The thumb of a robot's left hand has two small servos in series: one swings it across the palm, the next bends it. This piece joins them. Datum: centre of the hand's wrist face; the palm looks toward -x, y rear, z up.

- Swing servo, above: vertical axis at x = -29, y = -24. Its output face is at z = -57.5, with a 4 mm pilot 2 mm long and four M2 threads on a 10 mm circle.
- Bend servo, carried: a plain cylinder 20 × 30 mm, axis along y at x = -40, z = -79. Its output end is at y = -10.5, its body toward +y, its leads at the far end. It has no screw holes.
- Both give 1.5 N m, 2.5 at peak.
- Black and light. 50 a year.

The two servo axes are square to each other and offset, so the piece is a plate with a cup under it. PA12 sintering makes that in one go, with no set-ups, and it is light enough to hang on a small servo.

The plate is 6 mm thick and lies flat on the swing servo's output. It has a 4.25 mm pilot hole, 2.5 mm deep, and four 2.4 mm screw holes. At 2.5 N m each screw sees 2.5 / (4 × 0.005) = 125 N.

The bend servo has no threads, so it is glued in. The bore is 20.25 mm, which leaves a glue gap, and 30 mm deep. Over that area the peak torque makes only 0.13 MPa of shear. The cup's wall is about 2.4 mm. A 2 mm floor stops the servo at the right depth, and a 6 mm hole in it lets the leads out.

CAD program (build123d, mm):

```python
"""Thumb carrier left."""

import functools
import math
from types import SimpleNamespace as Sizes
from build123d import *

def polar(radius, angle):
    return radius * math.cos(math.radians(angle)), radius * math.sin(math.radians(angle))


def circle_of(pcd, count, start=0):
    return [polar(pcd / 2, start + 360 * k / count) for k in range(count)]


WALL = 2.5
CLEARANCE = {2: 2.4, 2.5: 2.9, 3: 3.4, 4: 4.5, 5: 5.5, 8: 9}
PRINT_BOND = 0.25
THUMB_SERVO = Sizes(d=20, length=30, flange=14, proud=1.5, pilot=4, outputs=circle_of(10, 4, 45), rated=1.5, peak=2.5, speed=100)
THUMB_SWING = (-29, -24, -56)
THUMB_BEND = (-40, -10.5, -79)
CARRIER_T = 6
X, Y, Z = Vector(1, 0, 0), Vector(0, 1, 0), Vector(0, 0, 1)
FAR = 600
STANDING = (Align.CENTER, Align.CENTER, Align.MIN)
CUT = Mode.SUBTRACT


def facing(at, way):
    return Plane(origin=at, z_dir=way).location


def wire_of(corners):
    """Corners, each a point or the three points of an arc, joined by straight lines."""
    edges = []
    for corner, following in zip(corners, corners[1:] + corners[:1]):
        if len(corner) == 3:
            edges.append(Edge.make_three_point_arc(*corner))
        if (following[0] - corner[-1]).length > 1e-6:
            edges.append(Edge.make_line(corner[-1], following[0]))
    return Wire(edges)


def belt(circles):
    """The outline that runs anticlockwise round circles (u, v, radius); a negative radius is a hollow."""
    normals, corners = [], []
    for a, b in zip(circles, circles[1:] + circles[:1]):
        angle = math.atan2(b[1] - a[1], b[0] - a[0]) - math.acos((a[2] - b[2]) / math.dist(a[:2], b[:2]))
        normals.append(math.degrees(angle))
    for k, (u, v, radius) in enumerate(circles):
        sweep = (normals[k] - normals[k - 1]) % 360 - (360 if radius < 0 else 0)
        corners.append([Vector(u, v) + Vector(*polar(radius, normals[k - 1] + sweep * f)) for f in ((0, 0.5, 1) if radius else (0,))])
    return wire_of(corners)


def slab(axis, wire, start, end, mode=Mode.ADD):
    """Sketches an outline square to an axis and extrudes it from one level to another."""
    low, high = sorted((start, end))
    plane, way = {"x": (Plane.YZ.offset(low), X), "y": (Plane.XZ.offset(-low), Y), "z": (Plane.XY.offset(low), Z)}[axis]
    with BuildSketch(plane) as sketch:
        add(Face(wire))
    extrude(sketch.sketch, amount=high - low, dir=way, mode=mode)


def bosses(spots, way, d, length, mode=Mode.ADD):
    with Locations(*[facing(spot, way) for spot in spots]):
        Cylinder(d / 2, length, align=STANDING, mode=mode)


def holes(spots, way, d, depth):
    bosses(spots, way, d, depth, CUT)


def thumb_flange(place, thick):
    """Pilot bore and screw holes of a printed piece that lies under z = 0, on a thumb servo's output."""
    way = -Plane(place).z_dir
    holes([place.position], way, THUMB_SERVO.pilot + PRINT_BOND, 2.5)
    holes([(place * Pos(x, y)).position for x, y in THUMB_SERVO.outputs], way, CLEARANCE[2], thick)


@functools.cache
def make_thumb_carrier():
    t, (x, y, z) = THUMB_SERVO, THUMB_SWING
    with BuildPart() as part:
        slab("z", belt([(x, y, 8), (THUMB_BEND[0], THUMB_BEND[1] + 11, 7)]), z - t.proud - CARRIER_T, z - t.proud)
        slab("y", belt([(THUMB_BEND[0], THUMB_BEND[2], t.d / 2 + WALL), (THUMB_BEND[0], z - 8, 6)]), THUMB_BEND[1], THUMB_BEND[1] + t.length + 2)
        holes([THUMB_BEND], Y, t.d + PRINT_BOND, t.length)
        holes([THUMB_BEND], Y, 6, FAR)
        thumb_flange(Pos(x, y, z - t.proud), CARRIER_T)
    return part.part


result = make_thumb_carrier()
```
